Snow that slides down a 7° glass roof is stopped by the rear fascia, and five brackets per bay tie that sheet back to the last beam, each taking 0.68 kN away from the beam at the fascia's fixing point. From the beam's downslope face and the rafters' tops, the fascia's inner face is 131 mm away and its 9 mm hole 195 mm up; the beam is 160 mm high with edges rounded to 8 mm, a gutter wall 125 mm high stands against it, the panes reach out 48 mm with their undersides 168 mm up, and the fascia's top fold leaves room up to 210 mm. The brackets stand in rain and must last 25 years without recoating, at 1500 a year.

The bracket has to pass over the gutter, under the glass, and then rise to the fascia's hole. One strip of S235, laser cut and folded once, does this.

The load acts 55 mm above the arm's underside, so it bends the arm with 680 × 55 = 37 N·m. At 60 × 6 mm the section modulus is 360 mm³, which gives about 104 MPa. An arm 4 mm thick would see 234 MPa, right at the steel's yield.

The arm's underside lies 140 mm up. That clears the gutter wall by 15 mm, and the arm's top at 146 mm is still on the flat of the beam, so both long welds have a good seat.

The upright leg is 67 mm high and ends 3 mm below the fascia's fold. It has an M5 thread, with seven turns in the 6 mm wall, so the fascia is screwed on from outside. The bracket is hot-dip galvanised with the frame, and the thread is tapped after the bath, since zinc would clog it.

CAD program (build123d, mm):

```python
"""Fascia bracket. Reaches from the eaves beam over the gutter. The rear fascia stops sliding snow: 0.68 kN on each bracket and its screw, and 105 MPa in the arm.
y = 0 lies on the beam's downslope face, z = 0 on the arm's underside, 140 above the rafters' tops."""

from build123d import *

ROWS, ROW_PITCH = 3, 1685
ROOF_L = ROWS * ROW_PITCH
FASCIA_T = 2
ROOF_SCREW_D = 5
CASSETTE_L = 1550
ROW_V = [FASCIA_T + row * ROW_PITCH for row in range(ROWS)]
ARM_W, ARM_T, ARM_H, ARM_UNDER, ARM_SCREW_W = 60, 6, 67, 140, 195
EAVES_V = ROW_V[-1] + CASSETTE_L
EAVES_W = ROOF_L - FASCIA_T - EAVES_V


def folded(plane, line, t, radius=None):
    """Section of folded sheet. line is one face, with sharp corners; the metal lies to its left. radius is one for all folds, or one for each."""
    radii, line = radius if isinstance(radius, tuple) else (radius or t,) * len(line), [Vector(p) for p in line]
    ways = [(b - a).normalized() for a, b in zip(line, line[1:])]
    lefts = [Vector(-way.Y, way.X) for way in ways]
    other = [p + (a + b) * (t / (1 + a.dot(b))) for p, a, b in zip(line, lefts[:1] + lefts, lefts + lefts[-1:])]
    with BuildSketch(plane) as section:
        Polygon(*line, *other[::-1], align=None)
        for k, (a, b, r) in enumerate(zip(ways, ways[1:], radii), 1):
            outside, inside = (line[k], other[k]) if a.cross(b).Z > 0 else (other[k], line[k])
            fillet(section.vertices().sort_by_distance(inside)[0], r)
            fillet(section.vertices().sort_by_distance(outside)[0], r + t)
    return section.sketch


def discs(plane, spots, d):
    with BuildSketch(plane) as outline:
        with Locations(*spots):
            Circle(d / 2)
    return outline.sketch


def pocket(outline, depth):
    """Cuts the outline into the piece that is being built, against its plane's normal."""
    extrude(outline, -depth, mode=Mode.SUBTRACT)


def drill(plane, spots, d, depth):
    pocket(discs(plane, spots, d), depth)


def front(y=0):
    """The plane at y that looks to -y; its axes are x and z."""
    return Plane.XZ.offset(-y)


def side(x=0):
    """The plane at x that looks to +x; its axes are y and z."""
    return Plane.YZ.offset(x)


with BuildPart() as bracket:
    extrude(folded(side(), [(0, 0), (EAVES_W, 0), (EAVES_W, ARM_H)], ARM_T), ARM_W / 2, both=True)
    drill(front(EAVES_W - ARM_T), [(0, ARM_SCREW_W - ARM_UNDER)], ROOF_SCREW_D, ARM_T)

result = bracket.part
```
